- The mouth of a 500 mL separatory funnel: it takes the stopper, and the user lifts the vessel by it.
- All heights are measured down from the rim plane.
- Stopper and other ware: 24/29 joint to ISO 383, so 24.0 mm at the rim plane, narrowing 1:10 over 29 mm. The stopper goes in dry and must seal.
- The stopper's head hangs 2.5 mm above the rim.
- At 31 mm down: joins the vessel's neck, borosilicate glass 3.3, 26.8 mm outside and 22.0 mm bore. The joint must be tight against solvents.
- Load: 10 N when the full funnel is lifted, and up to 35 N from pushing the stopper in.
- Knocks on the rim from glassware; sterilised at 121 °C.
- Yearly need: 5,000.

Since the neck is borosilicate 3.3, this piece is the same glass and is fused on. It is tooled from tube over a tapered mandrel.

The seam lies only 2 mm below the taper, and its flame could distort the cone. So the taper is left with grinding stock and ground to 24/29 after fusing and annealing. A 0.5 mm lead-in at the rim guides the stopper in and removes a sharp edge; 28.5 mm of ground length remains.

The wall is 2.4 mm at the seam, to match the neck, and 2.7 to 2.9 mm along the taper. A rounded bead, 32.4 mm across, thickens the rim against knocks. It stands out 1.8 mm from the wall below, which gives the fingers a hold when the full funnel is lifted.

The part in FreeCAD (millimetres):

```python
"""Socket."""

import math

import FreeCAD as App
import Part
from FreeCAD import Vector

TAPER = 1 / 10  # ground cones, on the diameter
NECK_SEAM = 318
RIM_Z = 349
NS_D, NS_LENGTH, LEAD_IN = 24, 29, 0.5
SOCKET_LENGTH = RIM_Z - NECK_SEAM
NECK_R, NECK_BORE_R, BEAD_R, BEAD_H = 13.4, 11, 16.2, 6
MOUTH = (NS_D / 2 + LEAD_IN, 0)
SOCKET_OUTER = [(NECK_R, -SOCKET_LENGTH), (14.4, -BEAD_H, 0.8), (BEAD_R, 0.5 - BEAD_H, 1.2),
                (BEAD_R, -1.8, 1.5), (14.6, 0, 1.5), MOUTH]


def socket_r(z):
    return (NS_D + TAPER * z) / 2


def socket_inner(stock=0):
    cone = [(socket_r(z) - stock, z) for z in (-NS_LENGTH, -LEAD_IN)]
    return [(NECK_BORE_R, -SOCKET_LENGTH), *cone, MOUTH]


def turned(profile):
    """The solid between a profile and the Z axis."""
    ends = [(0, row[1]) for row in (profile[-1], profile[0])]
    points = [Vector(row[0], 0, row[1]) for row in profile + ends]
    edges = []
    start = points[0]
    for before, corner, after, row in zip(points, points[1:], points[2:], profile[1:]):
        if len(row) == 3:
            radius = row[2]
            back = (before - corner).normalize()
            ahead = (after - corner).normalize()
            half = back.getAngle(ahead) / 2
            setback = radius / math.tan(half)
            arc_start = corner + back * setback
            arc_mid = corner + (back + ahead).normalize() * (radius / math.sin(half) - radius)
            arc_end = corner + ahead * setback
            edges.append(Part.LineSegment(start, arc_start).toShape())
            edges.append(Part.Arc(arc_start, arc_mid, arc_end).toShape())
            start = arc_end
        else:
            edges.append(Part.LineSegment(start, corner).toShape())
            start = corner
    edges += Part.makePolygon([start, *points[len(profile):], points[0]]).Edges
    section = Part.Face(Part.Wire(edges))
    return section.revolve(Vector(0, 0, 0), Vector(0, 0, 1), 360)


socket = turned(SOCKET_OUTER).cut(turned(socket_inner()))

result = socket
Part.show(result)
```
